Please design the soft middle of a dish wand's replaceable head. It soaks up washing-up liquid and follows the shape of pans and plates.

The origin is the soap outlet, x towards the heel. A PP back plate is glued on top. It is 48 mm wide and runs from x = −49 to 41, with a 14 mm wide release tab out to x = 47 that dips 2 mm into the sponge when pressed. Soap arrives through a 6 mm hole at the origin, and has to reach a scouring layer glued underneath.

The hand presses with up to 30 N. The head may be at most 85 mm wide and 110 mm long, and the back plate's edges mustn't touch the dishes while the sponge scrubs. It works wet, warm and soapy. The yearly number is 500,000.

Soaking and yielding call for open-cell polyurethane foam. At 17 mm it leaves depth to yield. The back plate is cored out underneath and bears on only some 1,600 mm², so 30 N is up to 19 kPa. Even if that squeezes common sponge foam by four fifths, some 3 mm of it and the scouring layer still keep the plate's edges off the dishes. Our steel-rule die stops at 12 mm, so the sponge is contour-cut from slab on a router. That costs more, but leaves every face open to soak.

The outline runs from x = −57 to 49 and is 75 mm wide, so foam stands out beyond the plate all round and past the tab. The tip is blunt, with 4 mm corners, the sides are curved and the heel is round, to follow bowls as well as flat pans. The upper edge is rounded by 2 mm.

A 6 mm passage goes right through in line with the outlet. Without it, thick soap would have to soak through 17 mm of foam before reaching the scouring layer.

The model, in FreeCAD:

```python
"""Sponge. z rises from the scouring layer to the back plate, so the soap outlet is at z = 17."""

import FreeCAD as App
import Part
from FreeCAD import Vector

SPONGE_T = 17
SOAP_D = 6
SPONGE_TIP, SPONGE_HEEL, SPONGE_CORNER, SPONGE_EDGE = -57, 49, 4, 2
SPONGE_SIDE = [(-55, 27.5), (-33, 34), (-5, 37.5), (20, 34.5), (38, 24)]


def outline(tip, side, heel, corner):
    """A blunt tip, curved sides and a round heel."""
    points = [*side, (heel, 0), *[(x, -y) for x, y in side[::-1]]]
    spline = Part.BSplineCurve()
    spline.interpolate([Vector(x, y, 0) for x, y in points])
    curve = spline.toShape()

    # circle of the blunt tip
    depth, half_width = side[0][0] - tip, side[0][1]
    tip_r = (depth**2 + half_width**2) / (2 * depth)
    tip_center = Vector(tip + tip_r, 0, 0)

    def round_corner(near, far):
        """Where the side is trimmed, and the corner arc from the side to the tip."""
        for _ in range(60):
            u = (near + far) / 2
            start = curve.valueAt(u)
            tangent = curve.tangentAt(u)
            center = start + Vector(tangent.y, -tangent.x, 0) * corner
            if (center - tip_center).Length > tip_r - corner:
                near = u
            else:
                far = u
        end = tip_center + (center - tip_center).normalize() * tip_r
        middle = center + (start + end - center * 2).normalize() * corner
        return u, start, middle, end

    u0, *top = round_corner(curve.FirstParameter, curve.getParameterByLength(0.1 * curve.Length))
    u1, *bottom = round_corner(curve.LastParameter, curve.getParameterByLength(0.9 * curve.Length))

    return Part.Wire(
        [
            spline.toShape(u0, u1),
            Part.Arc(*bottom).toShape(),
            Part.Arc(bottom[-1], Vector(tip, 0, 0), top[-1]).toShape(),
            Part.Arc(*top[::-1]).toShape(),
        ]
    )


profile = Part.Face(outline(SPONGE_TIP, SPONGE_SIDE, SPONGE_HEEL, SPONGE_CORNER))
sponge = profile.extrude(Vector(0, 0, SPONGE_T))
top_edges = [e for e in sponge.Edges if all(v.Z > SPONGE_T / 2 for v in e.Vertexes)]
sponge = sponge.makeFillet(SPONGE_EDGE, top_edges)
sponge = sponge.cut(Part.makeCylinder(SOAP_D / 2, SPONGE_T))  # soap passage

result = sponge
Part.show(result)
```
